- Datum: x = 0 is the axis of a 2.4 mm rivet spigot on an insulating floor, z = 0 the floor.
- Function: hold a fixed contact above a moving one in a small switch and lead 1 A from it to the spigot.
- Fixed contact: a rivet with a 1.2 mm shank, centred on x = −6, its head hanging down from a seat at z = 4.55.
- Moving blade below: 10 mm wide, its nose at x = −4.2, upper face at z = 3.35.
- Chamber: ceiling at z = 7.4, but only z = 4.7 beyond x = −2.5.
- Floor pocket: 4.6 mm wide, ending at x = 2.8.
- Load: 0.4 N upward at the contact, 10 million times.
- The contact's height is set on assembly, by hand, and must then stay.
- 100,000 a year, −10 to +80 °C.

The contact has to hang over the blade while its terminal stands beyond the blade's nose, so the part is a Z: foot, upright and arm. Brass strip conducts well, rivets well and can be bent a little to set the contact, then stays there. At this volume it comes from a progressive die.

The strip is 4.5 × 0.5 mm, which fits the floor pocket and so cannot turn on its spigot. The upright's middle stands at x = −3.1, 0.85 mm from the blade's nose and 0.3 mm from the step in the ceiling. The arm's underside is at z = 4.55 and runs 1.6 mm past the contact's centre.

Under 0.4 N the contact rises less than 0.01 mm: 1.2 N·mm turns the 4.6 mm upright by 0.001 rad, on a 2.9 mm arm, and foot and arm add less than that. So the gap holds.

The holes are 2.5 mm for the spigot and 1.3 mm for the rivet. The inner bend radius is 0.6 mm.

The part in FreeCAD (millimetres):

```python
"""NC carrier."""

import FreeCAD as App
import Part
from FreeCAD import Vector

FLOOR_Z = 19.6
STRIP_T, STRIP_R, STRIP_W, FOOT_L, ARM_L, SPIGOT_HOLE = 0.5, 0.6, 4.5, 2.5, 1.6, 2.5
NC_X = 13
BLADE_T = 0.15
BLADE_Z = 22.8
CONTACT_X = 7
CONTACT_H = 0.6
CONTACT_HOLE = 1.3
NC_Z = BLADE_Z + BLADE_T + 2 * CONTACT_H  # the face on which the fixed contact sits
MID = STRIP_T / 2
NC_LINE = [(CONTACT_X - NC_X - ARM_L, NC_Z - FLOOR_Z + MID), (-3.1, NC_Z - FLOOR_Z + MID), (-3.1, MID), (FOOT_L, MID)]


def fillet_at(shape, corners, radius):
    """Round the edges across the strip that pass through the given (x, z) corners."""
    points = [Vector(x, 0, z) for x, z in corners]
    edges = [e for e in shape.Edges if any(e.CenterOfMass.distanceToPoint(p) < 1e-4 for p in points)]
    return shape.makeFillet(radius, edges)


def bent(line, t, radius, width):
    """A Z-shaped strip bent along its middle line, with one inner radius."""
    (arm_x, top_z), (web_x, _), (_, foot_z), (foot_x, _) = line
    h = t / 2
    outline = [
        (arm_x, top_z + h),
        (web_x + h, top_z + h),
        (web_x + h, foot_z + h),
        (foot_x, foot_z + h),
        (foot_x, foot_z - h),
        (web_x - h, foot_z - h),
        (web_x - h, top_z - h),
        (arm_x, top_z - h),
    ]
    points = [Vector(x, -width / 2, z) for x, z in outline]
    strip = Part.Face(Part.makePolygon(points + points[:1])).extrude(Vector(0, width, 0))
    strip = fillet_at(strip, [(web_x - h, top_z - h), (web_x + h, foot_z + h)], radius)
    return fillet_at(strip, [(web_x + h, top_z + h), (web_x - h, foot_z - h)], radius + t)


line = NC_LINE
terminal_x = NC_X

strip = bent(line, STRIP_T, STRIP_R, STRIP_W)
hole_h = NC_Z - FLOOR_Z + STRIP_T + 2
strip = strip.cut(Part.makeCylinder(SPIGOT_HOLE / 2, hole_h, Vector(0, 0, -1)))
strip = strip.cut(Part.makeCylinder(CONTACT_HOLE / 2, hole_h, Vector(CONTACT_X - terminal_x, 0, -1)))

result = strip
Part.show(result)
```
